- Top of a hollow wheel leg: it passes the wheel's loads into a steering bearing. Datum: the steering axis at the leg's upper edge, 1,035 mm above the ground; x outward.
- It lies inside the leg's walls. Their inner faces stand at y ±139, x 194 and x -154, with the two corners at the -x end cut off from (-102.4, ±139) to (-154, ±82.7) and bent on an inside radius of 8 mm.
- A loose bearing seat is bedded on it in resin. The seat's spigot is 119.5 in diameter, and a 10 mm dowel at (85, 0) clocks the bearing.
- Eight M12 screws come from above on a 170 circle and reach 20 mm below the datum.
- Motor and brake cables pass down the axis.
- Loads: 4.2 kN upward, 2.1 kN sideways at the ground, 600 Nm of steering torque.
- 80 a year.

The screws set the thickness. The side force makes 2.1 kN × 1.035 m = 2.2 kNm, which puts 4 × 2.2 / (8 × 0.17) = 6.5 kN on the most loaded screw. I want deep threads for that in plain plate, so the top is 20 mm S355 with the M12 holes tapped right through.

It is laser cut to the inside outline of the leg, with its corners rounded to 9 mm where the walls are bent, and welded to the walls. The resin levels the bearing's seat, so this face needs no milling after welding.

The middle hole is 120 mm. It takes the seat's spigot with 0.5 mm of play, enough to shift the seat true before the resin sets, and it lets the cables down. The dowel's hole lies on the screw circle, midway between two screws.

The model, in build123d:

```python
"""Leg top, drawn upward from its underside, which lies 20 mm below the datum."""

from math import acos, cos, radians, sin, tan
from build123d import *

def ring(count, circle, start=0):
    """Evenly spaced points on a bolt circle."""
    return [(circle / 2 * cos(a), circle / 2 * sin(a)) for a in (radians(start + 360 * k / count) for k in range(count))]


LEG_OUT = 200
LEG_HALF = 145
LEG_T = 6
LEG_BEND = 8
ARM_CORNER = -105
ARM_END = -160
ARM_END_HALF = 85
LEG_TOP_T = 20
SLEW_INNER = ring(8, 170, 22.5)
SLEW_DOWEL = (85, 0)
GEAR_BORE = 120


def corners(points, radii, closed=True):
    """Lines through points, with an arc at each corner that has a radius."""
    stops = []
    for k, (p, r) in enumerate(zip(points, radii)):
        if not r:
            stops.append([p])
            continue
        a, b = (points[k - 1] - p).normalized(), (points[(k + 1) % len(points)] - p).normalized()
        half = acos(a.dot(b)) / 2
        stops.append([p + a * (r / tan(half)), p + (a + b).normalized() * (r / sin(half) - r), p + b * (r / tan(half))])
    edges = []
    for k, stop in enumerate(stops):
        if len(stop) == 3:
            edges.append(Edge.make_three_point_arc(*stop))
        if closed or k + 1 < len(stops):
            edges.append(Edge.make_line(stop[-1], stops[(k + 1) % len(stops)][0]))
    return Wire(edges)


def normal(points):
    return sum((a.cross(b) for a, b in zip(points, points[1:] + points[:1])), Vector()).normalized()


def outline(*points):
    """A face through (x, y) or (x, y, corner radius)."""
    if normal([Vector(*p[:2]) for p in points]).Z < 0:
        points = points[::-1]
    return Face(corners([Vector(*p[:2]) for p in points], [p[2] if len(p) > 2 else 0 for p in points]))


def set_in(points, steps):
    """A flat polygon with each of its edges moved inward by its own step."""
    n = normal(points)
    inward = [n.cross(b - a).normalized() for a, b in zip(points, points[1:] + points[:1])]
    moved = []
    for k, p in enumerate(points):
        c = inward[k - 1].dot(inward[k])
        moved.append(p + (inward[k - 1] * (steps[k - 1] - c * steps[k]) + inward[k] * (steps[k] - c * steps[k - 1])) / (1 - c * c))
    return moved


def punch(d, points):
    """Round holes in the open sketch."""
    with Locations(*points):
        Circle(d / 2, mode=Mode.SUBTRACT)


def arm_plan(inset, outer):
    """The arm seen from above, `inset` inside its outer faces."""
    plan = [(outer, LEG_HALF), (ARM_CORNER, LEG_HALF), (ARM_END, ARM_END_HALF), (ARM_END, -ARM_END_HALF), (ARM_CORNER, -LEG_HALF), (outer, -LEG_HALF)]
    return [(p.X, p.Y) for p in set_in([Vector(*p) for p in plan], [inset] * 5 + [0])]


with BuildPart() as top:
    with BuildSketch():
        add(outline(*[(*p, LEG_BEND + 1 if 0 < k < 5 else 0) for k, p in enumerate(arm_plan(LEG_T, LEG_OUT - LEG_T))]))
        punch(GEAR_BORE, [(0, 0)])
        punch(12, SLEW_INNER)
        punch(10, [SLEW_DOWEL])
    extrude(amount=LEG_TOP_T)

result = top.part
```
